At the tip of a robot's forearm hangs a gearbox that turns the gripper; your piece joins the two. 40 a year.

The gearbox goes in from below, on an upright axis 1,150 mm from the elbow's. It has a flange 145 mm across and 8 mm thick, and above that a 120 mm body that rises 127 mm. Eight M5 x 20 screws on a 135 mm circle come up through the flange. The motor stands on top. The forearm is a box of 4 mm steel sheet, 100 mm high and about 120 mm wide here, welded to your piece 10 mm above its lower end.

Load: 100 kg hanging, and 330 N m about the axis. The gearbox's axis must be parallel to the elbow's, although welding distorts the arm.

The piece is a thick ring that welds to the forearm's sheet, so it is S235, turned from hollow bar. It is 159 mm outside and 135 mm high, with 4 mm rounded edges.

From below, a recess 146 mm wide and 8 mm deep takes the flange flush. Above it the 120 mm pilot is only 22 mm long; the rest of the bore is 1 mm wider. The gearbox then centres on a short, exact land and slides in easily. The wall is 19 mm along the relieved bore, which keeps the ring round under the weld.

Pilot and flange seat are bored and faced after welding, in the clamping in which the elbow's seat is finished, so both axes come out parallel.

The eight M5 threads are 14 mm deep for the 12 mm of screw that pass the flange. At 330 N m each screw's share is 330 / (8 x 0.0675) = 610 N, which the clamped flange carries by friction.

The model, in CadQuery:

```python
"""Wrist hub."""

import cadquery as cq

HUB_ROUND = 4
WRIST_D = 159
WRIST_H = 135
WRIST_PILOT = 120
WRIST_FLANGE = 145
WRIST_FLANGE_T = 8
WRIST_CIRCLE = 135
WRIST_PILOT_L, WRIST_RELIEF = 22, 0.5
LEAD_IN = 0.5
PITCH = {3: 0.5, 4: 0.7, 5: 0.8, 6: 1, 8: 1.25, 10: 1.5, 12: 1.75, 16: 2, 20: 2.5}

TAP_SIZE, TAP_DEPTH = 5, 14

outside = WRIST_D / 2
recess = WRIST_FLANGE / 2 + 0.5
pilot = WRIST_PILOT / 2
bore = pilot + WRIST_RELIEF
pilot_end = WRIST_FLANGE_T + WRIST_PILOT_L

# Profile of (radius, z), turned about Z
hub = (
    cq.Workplane("XZ")
    .moveTo(recess + LEAD_IN, 0)
    .lineTo(outside - HUB_ROUND, 0)
    .tangentArcPoint((outside, HUB_ROUND), relative=False)
    .lineTo(outside, WRIST_H - HUB_ROUND)
    .tangentArcPoint((outside - HUB_ROUND, WRIST_H), relative=False)
    .lineTo(bore + LEAD_IN, WRIST_H)
    .lineTo(bore, WRIST_H - LEAD_IN)
    .lineTo(bore, pilot_end + WRIST_RELIEF)
    .lineTo(pilot, pilot_end)
    .lineTo(pilot, WRIST_FLANGE_T + 1)
    .lineTo(pilot + 1, WRIST_FLANGE_T)
    .lineTo(recess, WRIST_FLANGE_T)
    .lineTo(recess, LEAD_IN)
    .close()
    .revolve(360, (0, 0, 0), (0, 1, 0))
)

# Blind tapped holes, up from the flange seat, each with its longer tap drill
wrist_bolts = cq.Workplane("XY", origin=(0, 0, WRIST_FLANGE_T)).polarArray(
    WRIST_CIRCLE / 2, 22.5, 360, 8
)
threads = wrist_bolts.circle(TAP_SIZE / 2).extrude(TAP_DEPTH)
tap_drills = wrist_bolts.circle((TAP_SIZE - PITCH[TAP_SIZE]) / 2).extrude(
    TAP_DEPTH + 3 * PITCH[TAP_SIZE], combine=False
)

result = hub.cut(threads).cut(tap_drills)
```
